Design the bracket that joins a sloping side cover to the flat deck of a display rover. The outer faces of cover and deck, extended, meet at a ridge, the datum, with 110° between them on the inside; the deck itself stops 4.3 mm short of it and the cover 8 mm. The bracket lies on their outer faces. The cover has M4 threads 31 mm to each side of the middle, 20 and 48 mm down from the ridge; the deck has a pair at the same spacing, 22 mm in. Between that pair a 4 mm pin stands 3 mm out of the deck, and the cover, about 2.5 kg with its fittings, must hang on it while one person puts the screws in. Two latches, screwed to the cover's foot beforehand, then rest against the outside of the body's wall; their screw holes let them shift by 1 mm each way on the cover and by 1 mm on the wall. The welded body may be a millimetre out of true. Visitors see the bracket. Four are needed a year.

The cover is taken off rather than swung, so the "hinge" can be one rigid bracket. I cut it by laser from 2 mm 5052 and fold it once through 70°, with a 2 mm inside radius.

It is 80 mm wide. The leg on the cover is 62 mm long and the lap on the deck 34 mm, which leaves 12 to 14 mm from the outer screws to the ends.

The six screw holes are 5.5 mm for M4, which gives each screw 0.75 mm of play each way. The hole for the pin is only 4.3 mm: it places the cover and holds it until the screws are in, but leaves the bracket just 0.15 mm on the deck. With its four screws slack, the cover can therefore shift by 0.15 + 0.75 = 0.9 mm to either side, but only by the screws' 0.75 mm up or down its slope: 0.1 and 0.25 mm less than the body may be out. The latches take up the rest, with 1 + 1 = 2 mm between cover and wall. They also keep the cover on its pin: its weight swings the foot inward, and would lift the lap off the deck if the latches did not meet the wall. The pin stands 1 mm proud of the bracket.

Six windows, 8 × 16 mm, lighten the look of the visible leg. They stay more than 9 mm from the screw holes.

CAD program (FreeCAD, mm):

```python
"""Side hinge. The origin is the middle of the ridge. The cover's outer face lies flat at z = 0 and runs toward -y; the lap on the deck slopes down toward +y."""

from math import cos, radians, sin, tan

import FreeCAD as App
import Part
from FreeCAD import Vector

SIDE_SLOPE = 20
HINGE_W, HINGE_T, HINGE_DROP, HINGE_LAP, HINGE_SCREWS, HINGE_ROWS = 80, 2, 62, 34, 31, (48, 20)
HANG_HOLE = 4.3
LOOSE = {4: 5.5, 5: 7, 8: 11}  # holes that take up the welded body's tolerance


def polar(r, angle):
    """A point in the YZ plane."""
    return Vector(0, r * cos(radians(angle)), r * sin(radians(angle)))


def pos(x, y, z=0):
    return App.Placement(Vector(x, y, z), App.Rotation())


def hang_hole(slope):
    """The pin's hole in the lap on the deck."""
    tilt = App.Placement(Vector(), App.Rotation(Vector(1, 0, 0), slope - 90))
    return tilt * pos(0, HINGE_LAP - 12)


def hinge_holes(slope):
    """The bracket's screws: four in the cover and two in the deck."""
    sides = (-HINGE_SCREWS, HINGE_SCREWS)
    return [pos(x, -row) for row in HINGE_ROWS for x in sides], [hang_hole(slope) * pos(x, 0) for x in sides]


def drill(shape, places, d, depth):
    """Holes that go through the sheet along the z of each place."""
    tool = Part.makeCylinder(d / 2, depth + 2, Vector(0, 0, -1))
    return shape.cut([tool.transformed(at.toMatrix()) for at in places])


def folded_strip(slope, t, r):
    """The edge of the folded sheet, in the YZ plane; r is the bend's inner radius."""
    center = Vector(0, -r * tan(radians(90 - slope) / 2), -r)
    middle = (slope + 90) / 2
    inner = [center + polar(r, a) for a in (slope, middle, 90)]
    outer = [center + polar(r + t, a) for a in (90, middle, slope)]
    lap_end = polar(HINGE_LAP, slope - 90)
    lap_back = lap_end + polar(t, slope)
    cover_end = Vector(0, -HINGE_DROP, 0)
    cover_back = Vector(0, -HINGE_DROP, t)
    curves = [
        Part.LineSegment(lap_end, inner[0]),
        Part.Arc(*inner),
        Part.LineSegment(inner[2], cover_end),
        Part.LineSegment(cover_end, cover_back),
        Part.LineSegment(cover_back, outer[0]),
        Part.Arc(*outer),
        Part.LineSegment(outer[2], lap_back),
        Part.LineSegment(lap_back, lap_end),
    ]
    return Part.Face(Part.Wire([c.toShape() for c in curves]))


slope = SIDE_SLOPE

strip = folded_strip(slope, HINGE_T, HINGE_T)
hinge = strip.translated(Vector(-HINGE_W / 2, 0, 0)).extrude(Vector(HINGE_W, 0, 0))
hinge = drill(hinge, [at for pair in hinge_holes(slope) for at in pair], LOOSE[4], HINGE_T)
hinge = drill(hinge, [hang_hole(slope)], HANG_HOLE, HINGE_T)

window = Part.makeBox(8, 16, HINGE_T + 2, Vector(-4, -8, -1))
upright = [e for e in window.Edges if abs(e.CenterOfMass.z - HINGE_T / 2) < 1e-6]
window = window.makeFillet(1, upright)
hinge = hinge.cut([
    window.translated(Vector(x, -HINGE_DROP / 2 - 3 + y, 0))
    for x in (-15, 0, 15)
    for y in (-10, 10)
])

result = hinge
Part.show(result)
```
